- The bar holds a row of steel tines that carry filled bags; it forms one half of a robot's gripper.
- Tines: 18 round rods of 14 mm, 80 mm apart to match a conveyor's rollers, centred on the bar. Each has an M6 thread across it, 15 mm below its top, and must not rattle or turn. One tine can be changed alone.
- Levers: two, 20 mm thick, 640 mm either side of the middle. Each grips the bar in a slot 40.3 mm wide, with one M8 bolt across, 15 mm from the slot's closed end.
- Load: 500 N at rest and 900 N in braking, spread along the tines.
- Dusty; the bar swings with every grip, so keep it light.
- 800 bars a year.

Drawn flat bar of 6061-T6, 40 × 30 mm and ordered no wider than 40.2 mm, slides into the levers' slots as bought. Extruded bar can run 0.4 mm over and jam in them. It is sawn to 1,420 mm, which leaves 30 mm beyond the last tine, and the rest is drilling.

Each tine stands in a reamed hole of 14.03 mm through the 30 mm height. From one side a 6.6 mm hole leads into it. An M6 screw passes through and draws the tine hard against the bore, which removes the play and stops it turning. One screw frees one tine.

The M8 holes at ±640 mm fall midway between two tines.

Between the levers 900 N bends the bar with 900 × 1.28 / 8 = 144 N·m. Across a tine hole 26 mm of width is left, so the stress is about 37 MPa. The middle sags by roughly 4 mm in braking, which a sack tolerates.

The part in CadQuery (millimetres):

```python
"""Jaw bar."""

import cadquery as cq

CLEAR = {3: 3.4, 4: 4.5, 5: 5.5, 6: 6.6, 8: 9, 10: 11, 12: 13.5, 16: 17.5, 20: 22}
ALU_T = 20
LEVER_X = 630
BAR_W = 40
BAR_H = 30
BAR_L = 1420
TINES = 18
TINE_PITCH = 80
TINE_D = 14
TINE_SPOTS = [(0, (k - (TINES - 1) / 2) * TINE_PITCH) for k in range(TINES)]
LEVER_SPOTS = [(0, side * (LEVER_X + ALU_T / 2)) for side in (1, -1)]

bar = (
    cq.Workplane("XY")
    .box(BAR_W, BAR_H, BAR_L)
    .faces(">Y")
    .workplane(origin=(0, 0, 0))
    .pushPoints(TINE_SPOTS)
    .hole(TINE_D + 0.03)
    .faces(">X")
    .workplane(origin=(0, 0, 0))
    .pushPoints(LEVER_SPOTS)
    .hole(CLEAR[8])
    .faces(">X")
    .workplane(origin=(0, 0, 0))
    .pushPoints(TINE_SPOTS)
    .hole(CLEAR[6], BAR_W / 2 - 4)
)

result = bar
```
